The song cams of a bird automaton sit on an upright arbor that also climbs as it turns. This gear takes the drive from the arbor to a slower wheel, and must never lose it.

Heights from the plate below, with the arbor at its lowest:
- The arbor has a 1.8 mm square from 0.2 mm up to a removable cross pin, whose underside is at 4.2 mm.
- The arbor rises by up to 3 mm, carrying the gear along.

The wheel, which stays at its height:
- Brass, 64 teeth, module 0.3, 20°, profile shift -0.3.
- From 3.3 to 4.5 mm, its axis 12.0 mm from the arbor's.

The wheel must turn once for four turns of the arbor. If it jams, the arbor delivers 31 N mm. The gear has to come off upward for service. Twelve a year.

A ratio of 1:4 on 64 teeth means 16 teeth. So few would be undercut, so I shift the profile by +0.3. That also cancels the wheel's -0.3 and keeps the centres at 12.0 mm.

The length matters most, because the gear slides past a fixed wheel. It fills the square's 4.0 mm. At the lowest position it covers 0.9 of the wheel's 1.2 mm. Raised by 3 mm, its lower end is at 3.2 mm, so it covers the whole wheel.

A jam puts 31 / 2.4 = 13 N on the teeth. I make the pinion of C45 steel, which also wears well against brass. It is turned, drilled, broached square and hobbed.

The square is 1.83 mm, so it slides off by hand once the pin is out. From its corners to the tooth roots 0.8 mm of steel remains.

The model, in build123d:

```python
"""Top pinion. Its lower end is at z = 0, which is 0.2 mm above the plate when the arbor is at its lowest.

TOP_PINION_Z counts from the underside of the box, where the top of that plate is at 28.5 mm.
"""

from math import acos, cos, degrees, pi, radians, sin, tan
from build123d import *

CLOSE = 0.03


def polar(radius, angle, centre=(0, 0)):
    return (centre[0] + radius * cos(radians(angle)), centre[1] + radius * sin(radians(angle)))


BACKLASH = 0.04
TOP_PINION = (0.3, 16, 0.3)
TOP_SQUARE = 1.8
TOP_PINION_Z = (28.7, 32.7)


def edge(points):
    """A line through two points, or an arc through three."""
    return Edge.make_line(*points) if len(points) == 2 else Edge.make_three_point_arc(*points)


def outline(runs):
    face = Face(Wire([edge(run) for run in runs]))
    return face if face.normal_at().Z > 0 else -face


def block(xs, ys, zs, mode=Mode.ADD):
    with Locations(tuple(sum(span) / 2 for span in (xs, ys, zs))):
        Box(*(abs(b - a) for a, b in (xs, ys, zs)), mode=mode)


def tip_radius(gear):
    return gear[0] * (gear[1] / 2 + 1 + gear[2])


def pitch_radius(gear):
    return gear[0] * gear[1] / 2


def gear_face(gear):
    """Involute teeth of 20 degrees, the first on +X."""
    module, count, shift = gear
    pressure, tip = radians(20), tip_radius(gear)
    base, root = pitch_radius(gear) * cos(pressure), tip - 2.25 * module

    def half(radius):
        roll = acos(min(base / radius, 1))
        thick = module * (pi / 2 + 2 * shift * tan(pressure)) - BACKLASH
        return degrees(thick / (module * count) + tan(pressure) - pressure - tan(roll) + roll)

    runs, step = [], 360 / count
    for k in range(count):
        rising, falling = ([polar(r, k * step + side * half(r)) for r in (root, (root + tip) / 2, tip)] for side in (-1, 1))
        runs += [rising, (rising[2], falling[2]), falling[::-1], (falling[0], polar(root, (k + 1) * step - half(root)))]
    return outline(runs)


def toothed(gear, z0, z1):
    extrude(Pos(0, 0, z0) * gear_face(gear), z1 - z0)


high, half = TOP_PINION_Z[1] - TOP_PINION_Z[0], (TOP_SQUARE + CLOSE) / 2
with BuildPart() as pinion:
    toothed(TOP_PINION, 0, high)
    block((-half, half), (-half, half), (0, high), Mode.SUBTRACT)

result = pinion.part
```
